This slide joins four guide blocks and a screw nut inside a covered axis to whatever the axis carries outside. A machine has three, so 600 a year.

Heights are from the axis's underside, the rest from the slide's middle.
- Blocks: tops at 24, centres ±33 along and ±35 across, each with four M3 threads at 20 × 25, 4 deep.
- Nut housing: 36.94 wide, top at 54, M4 threads at 21 and 33 along, ±14 across.
- The way out: side walls stand ±53 apart inside and ±62.5 outside, top at 56. The cover's lip starts at 62.5, and its crown is at 69.5.
- Carried parts sit at 71: either M5 at ±47.5 / ±68.5 with 5 mm dowels at 0 / ±68.5, or M4 from below at ±24 / ±68.5.
- A sensor flag needs two M3 on one side, at 12 and 36 along, 64 high.

Buffers leave 516 mm for the slide and 400 mm of travel. Worst load: 240 N down with 41 N m about the travel direction and 12 N m across it.

Everything but the holes is one section, so the slide is extruded in 6063-T6 and cut to 110 mm. Feet, channel and cheeks are then milled parallel, because they set the height and direction of the next axis.

The body is 104 mm wide, 1 mm clear of each wall. Wings 4.5 mm thick leave through the 6.5 mm slot with 1 mm above and below. Outside they rise as cheeks 10 mm wide to 71 mm, which lifts the load 1.5 mm over the cover.

The worst cheek carries 120 + 41 / 0.137 = about 420 N. At a lever of 16.5 mm on a wing 110 × 4.5 mm, that gives 19 N/mm², which is low for this alloy.

A 37 mm channel guides the nut housing. The block screws sit in counterbores 21 mm deep, so M3 × 20 screws reach 3.5 mm into the blocks' 4 mm threads. That leaves only 1 mm of wall between channel and counterbores, accepted because the metal beyond carries the load.

Each cheek has both the M5 and the M4 pattern, so one piece serves all three axes.

CAD program (FreeCAD, mm):

```python
"""Carriage."""

import FreeCAD as App
import Part
from FreeCAD import Vector

UP = Vector(0, 0, 1)
DOWN = Vector(0, 0, -1)
BACK = Vector(0, 1, 0)
PITCH = {3: 0.5, 4: 0.7, 5: 0.8, 6: 1, 16: 1.5, 25: 1.5}
CLEARANCE = {3: 3.4, 4: 4.5, 5: 5.5, 6: 6.6}
COUNTERBORE = {3: 6, 4: 7.5, 5: 9.5, 6: 14}
LEAD_IN = 0.5
REAM_STOCK = 0.2


def drilled(d, points, way, depth):
    return [Part.makeCylinder(d / 2, depth, p, way) for p in points]


def clear(size, points, way, depth):
    return drilled(CLEARANCE[size], points, way, depth)


def tapped(size, points, way, depth, through=False):
    holes = drilled(size, points, way, depth)
    if not through:
        holes += drilled(size - PITCH[size], points, way, depth + 1.6 * PITCH[size])
    return holes


def reamed(d, points, way, depth):
    """Blind reamed holes, with their pilots and lead-ins."""
    holes = drilled(d, points, way, depth)
    holes += drilled(round(d - REAM_STOCK, 1), points, way, depth + 0.6)
    return holes + [Part.makeCone(d / 2 + LEAD_IN, d / 2, LEAD_IN, p, way) for p in points]


def counterbored(size, points, way, depth, sink):
    return clear(size, points, way, depth) + drilled(COUNTERBORE[size], points, way, sink)


def both(half, middle=0):
    return middle - half, middle + half


def row(count, pitch, middle=0):
    return [middle + (k - (count - 1) / 2) * pitch for k in range(count)]


def grid(xs, ys, zs):
    """All points with these coordinates; each is a number or several."""
    xs, ys, zs = (v if isinstance(v, (list, tuple)) else [v] for v in (xs, ys, zs))
    return [Vector(x, y, z) for z in zs for y in ys for x in xs]


SCREW_Z = 34
MODULE_H = 71
RAIL_Y = 35
RAIL_SEAT = 8
BLOCK_H = 16
BLOCK_X = 33
BLOCK_HOLES = (20, 25)
CARRIAGE_L, CARRIAGE_W, CARRIAGE_TOP, CHANNEL_W, CHANNEL_TOP = 110, 104, 61.5, 37, 54
CARRIAGE_FOOT = RAIL_SEAT + BLOCK_H
CHEEK_Y, CHEEK_W, CHEEK_H = 68.5, 10, 14
WING_Z = MODULE_H - CHEEK_H
NUT_HOUSING_H = 2 * (CHANNEL_TOP - SCREW_Z)
DOWEL_L = 10
DOWEL_OUT = 4
DOWEL_PRESS = 4.98
FLAG_X = 24
FLAG_Z = 64
FLAG_PITCH = 24
MOUNT_Y = 47.5
BLOCK_TAPS = grid(row(2, BLOCK_HOLES[0]), row(2, BLOCK_HOLES[1]), BLOCK_H)
BLOCK_SCREW_HOLES = counterbored(3, [Vector(p.x + t.x, p.y + t.y, CARRIAGE_TOP) for p in grid(both(BLOCK_X), both(RAIL_Y), 0) for t in BLOCK_TAPS], DOWN, CARRIAGE_TOP - CARRIAGE_FOOT, 21)
NUT_HOUSING_TAPS = grid(both(14), NUT_HOUSING_H / 2, (-22, -34))
NUT_HOUSING_HOLES = clear(4, [Vector(CARRIAGE_L / 2 + t.z, t.x, CARRIAGE_TOP) for t in NUT_HOUSING_TAPS], DOWN, CARRIAGE_TOP - CHANNEL_TOP)
CHEEK_TAPS = tapped(5, grid(both(MOUNT_Y), both(CHEEK_Y), MODULE_H), DOWN, CHEEK_H, True)
CHEEK_DOWELS = reamed(DOWEL_PRESS, grid(0, both(CHEEK_Y), MODULE_H), DOWN, DOWEL_L - DOWEL_OUT)
CHEEK_HOLES = clear(4, grid(both(FLAG_X), both(CHEEK_Y), WING_Z), UP, CHEEK_H)
FLAG_TAPS = tapped(3, grid(row(2, FLAG_PITCH, FLAG_X), -CHEEK_Y - CHEEK_W / 2, FLAG_Z), BACK, 6)


def symmetric(half):
    """The corners of an outline, from those of its right half, bottom to top."""
    return [*half, *((-x, y) for x, y in reversed(half))]


def carriage_section():
    inner, outer = both(CHEEK_W / 2, CHEEK_Y)
    corners = symmetric([(CHANNEL_W / 2, CHANNEL_TOP), (CHANNEL_W / 2, CARRIAGE_FOOT), (CARRIAGE_W / 2, CARRIAGE_FOOT), (CARRIAGE_W / 2, WING_Z),
                         (outer, WING_Z), (outer, MODULE_H), (inner, MODULE_H), (inner, CARRIAGE_TOP)])
    points = [Vector(-CARRIAGE_L / 2, y, z) for y, z in corners]
    return Part.Face(Part.makePolygon(points + points[:1]))


carriage = carriage_section().extrude(Vector(CARRIAGE_L, 0, 0))
for holes in (BLOCK_SCREW_HOLES, NUT_HOUSING_HOLES, CHEEK_TAPS, CHEEK_DOWELS, CHEEK_HOLES, FLAG_TAPS):
    carriage = carriage.cut(holes)

result = carriage
Part.show(result)
```
